- Job: stiffens the end of a rectangular crossbeam tube where its walls turn down into a leg.
- Tube: 138 x 108 mm inside, inner corner radius 6 mm, wall 6 mm. Its weld seam runs along one side wall, 25 mm above the middle, and is scarfed flush outside.
- Datum: the tube's end cut, which leans 22.6 degrees from upright. The part lies flush in this plane.
- At the cut, the top wall turns down by 48 degrees and the bottom wall by 42 degrees.
- Bending puts about 33 kN into each of these walls under the standing load.
- It goes in from the open end before the leg is closed.
- The number required is 900 a year.

A wall under force that changes direction pushes or pulls across its bend. At the top this is 2 × 33 × sin 24° = 27 kN. Without a plate here, the thin walls would have to carry it by bending.

A flat piece of 6 mm S355, laser-cut, links the two walls directly. It is 134 mm wide, which leaves 4 mm in a tube of exact size. Its 112 mm height suits the slant: leaning at 22.6 degrees, with its thickness, it takes up 105.7 of the 108 mm. The 8 mm corners clear the tube's inner radius.

These gaps are there for the tightest tube. A welded tube may be 0.8% under size outside with walls 0.5 mm too thick, which leaves 135.8 x 106.0 mm inside, less the bead of the seam. A plate cut closely to the exact tube, 137.8 x 114 mm, would then be 2 mm too wide and 1.5 mm too high to go in. This one still has 0.3 mm to spare in height, and 1.8 mm in width for the bead; a higher bead is ground down at the end cut. The welds at top and bottom fill the gaps.

There is a 60 mm hole in the middle. Beside it 74 mm of width remains, so the stress is 27,000 / (74 × 6) = 61 MPa. The outer face lies flush with the end cut, where it can be welded from outside.

The part in CadQuery (millimetres):

```python
"""Knee diaphragm. Flush with the crossbeam's mitre, it bears the top and bottom walls where they turn down into the leg."""

import cadquery as cq

CROSS_W = 150
CROSS_T = 6
DIAPHRAGM_H, DIAPHRAGM_T, DIAPHRAGM_R, DIAPHRAGM_HOLE, DIAPHRAGM_PLAY = 112, 6, 8, 60, 4  # in each mitred end of a crossbeam; height and play suit the tightest tube

plate = (
    cq.Workplane("XY")
    .rect(CROSS_W - 2 * CROSS_T - DIAPHRAGM_PLAY, DIAPHRAGM_H)
    .extrude(DIAPHRAGM_T)
    .edges("|Z")
    .fillet(DIAPHRAGM_R)
    .faces(">Z")
    .workplane(origin=(0, 0, DIAPHRAGM_T))
    .hole(DIAPHRAGM_HOLE)
)

result = plate
```
